- Carries the worm that swings a robot hand's thumb, and its motor plate.
- Datum: the worm's axis, with x along it toward the motor, zero under the wheel's centre; y toward the fingers; z up.
- Worm: two 6 × 15 × 5 mm bearings at x −15 to −10 and 14 to 19. The largest diameter between them is 13.2 mm.
- Wheel: 25.6 mm diameter, 6 mm wide, turning about y, centre 18 mm above the worm.
- Wrist piece: flat face at y −9.5. M2.5 screws come through it at x −8 and 7, z −10.5; 2 mm dowels at x −13.5 and 15, same z.
- Motor plate: on the face at x 19; M2 screws at (y, z) = (−7.2, 7) and (7.2, −7).
- Load: up to 200 N of thrust along the worm either way, and 75 N pushing worm and wheel apart.
- Greased gear, dry room; 20 a year.

Gear mesh depends on the worm's place under the wheel, so both bearings should share one straight bore. I mill a 36 × 19 × 24 mm block of 7075 and bore it 15.02 mm from the motor's end, 34 mm deep. The bearings are bonded in, and the worm goes in from the same end.

A 2 mm end wall backs the far bearing's outer ring. An 11 mm hole in it clears the inner ring.

Walls beside and above the bore are 2 mm. Below it I leave 7 mm, because the mounting threads and dowels run in there. Two bonded dowels fix the position and take the thrust: 200 N over 2 × 3.1 mm² is 32 MPa.

The wheel dips through a pocket of 20 × 7.6 mm. At the block's top face the wheel is 19.1 mm across, so it clears the pocket's ends by 0.4 mm, its rounded corners by nearly 0.2 mm and each side by 0.8 mm.

CAD program (build123d, mm):

```python
"""Worm housing. The brief's datum, on the worm's axis under the wheel's centre, lies at (-27, 25.5, 4) here; the axes point the same ways."""

from build123d import *

SWING_X, SWING_Z = -27, 22
PITCH = {1.6: 0.35, 2: 0.4, 2.5: 0.45, 3: 0.5, 5: 0.8}
EDGE_THREAD = 4
FORK_THREAD = 5
DOWEL_SEAT = 2.025
LEAD_IN = 0.3
GLUE_GAP = 0.02
WORM_BEARING = (6, 15, 5, 15, 0)
LINK_CORNER = 1.6
DOWEL_DEPTH = 3
FLANGE_THICK = 9
WRIST_THICK = 7
WRIST_FACE_Y = FLANGE_THICK + WRIST_THICK
WORM_MODULE, WORM_PITCH_D, WHEEL_TEETH, WORM_Y = 0.6, 12, 40, 25.5  # a lead angle under 3 degrees, which locks even when greased
WORM_Z = SWING_Z - (WORM_PITCH_D + WORM_MODULE * WHEEL_TEETH) / 2
WORM_SHOULDERS = (-10, 14)
HOUSING_X, HOUSING_Z = (-44, -8), (-10.5, 13.5)
HOUSING_SCREWS = ((-35, -6.5), (-20, -6.5))
HOUSING_DOWELS = ((-40.5, -6.5), (-12, -6.5))
RING_RELIEF_D = 11
SWING_PLATE_SCREWS = ((-7.2, 7), (7.2, -7))
WHEEL_WIDTH = 6


def facing(at, way):
    """The plane at a point whose normal is the given way."""
    return Plane(origin=at, z_dir=way)


def slab(x, y, z):
    """A box between two values of x, y and z."""
    return Solid.make_box(abs(x[1] - x[0]), abs(y[1] - y[0]), abs(z[1] - z[0]), Plane((min(x), min(y), min(z))))


def rod(at, way, d, length):
    return Solid.make_cylinder(d / 2, length, facing(at, way))


def core_drill(d):
    return round(d - PITCH[d], 2)


def tapped(at, way, d, depth):
    """A blind tapped hole: the thread, and the core hole under it."""
    return rod(at, way, d, depth).fuse(rod(at, way, core_drill(d), depth + 2 * PITCH[d]))


def seat(at, way, d, depth):
    """A reamed bore with a lead-in at its mouth."""
    return rod(at, way, d, depth).fuse(Solid.make_cone(d / 2 + LEAD_IN, d / 2, LEAD_IN, facing(at, way)))


def outline(corners):
    """A face from corners (u, v) or (u, v, radius)."""
    with BuildSketch() as sketch:
        Polygon(*[c[:2] for c in corners], align=None)
        for u, v, *radius in corners:
            if radius:
                fillet(sketch.vertices().sort_by_distance((u, v, 0))[0], radius[0])
    face = sketch.face()
    return face if face.normal_at().Z > 0 else -face


def prism(face, axis, start, end):
    """A face drawn in (x, y), (y, z) or (x, z), run along z, x or y between two values."""
    plane = {"z": Plane.XY.offset(start), "x": Plane.YZ.offset(start), "y": Plane.XZ.offset(-end)}[axis]
    return Solid.extrude(plane * face, plane.z_dir * (end - start))


WORM_ENDS = (WORM_SHOULDERS[0] - WORM_BEARING[2], WORM_SHOULDERS[1] + WORM_BEARING[2])
WORM_SEAT_D = WORM_BEARING[1] + GLUE_GAP
HOUSING_Y = (WRIST_FACE_Y, 2 * WORM_Y - WRIST_FACE_Y)
WHEEL_POCKET, WHEEL_POCKET_Z = [(SWING_X - way * WORM_SHOULDERS[0], WORM_Y + way * (WHEEL_WIDTH / 2 + 0.8)) for way in (-1, 1)], WORM_Z + 4

right, floor = HOUSING_X[1], SWING_X + WORM_ENDS[0]
with BuildPart() as housing:
    add(slab(HOUSING_X, HOUSING_Y, HOUSING_Z))
    add(seat((right, WORM_Y, WORM_Z), (-1, 0, 0), WORM_SEAT_D, right - floor), mode=Mode.SUBTRACT)
    add(rod((floor, WORM_Y, WORM_Z), (-1, 0, 0), RING_RELIEF_D, 5), mode=Mode.SUBTRACT)
    (x0, y0), (x1, y1) = WHEEL_POCKET
    add(prism(outline([(x, y, LINK_CORNER) for x, y in ((x0, y0), (x1, y0), (x1, y1), (x0, y1))]), "z", WHEEL_POCKET_Z, 30), mode=Mode.SUBTRACT)  # the wheel dips in here
    add([tapped((x, HOUSING_Y[0], z), (0, 1, 0), 2.5, FORK_THREAD) for x, z in HOUSING_SCREWS], mode=Mode.SUBTRACT)
    add([rod((x, HOUSING_Y[0], z), (0, 1, 0), DOWEL_SEAT, DOWEL_DEPTH) for x, z in HOUSING_DOWELS], mode=Mode.SUBTRACT)
    add([tapped((right, WORM_Y + y, WORM_Z + z), (-1, 0, 0), 2, EDGE_THREAD) for y, z in SWING_PLATE_SCREWS], mode=Mode.SUBTRACT)

result = housing.part
```
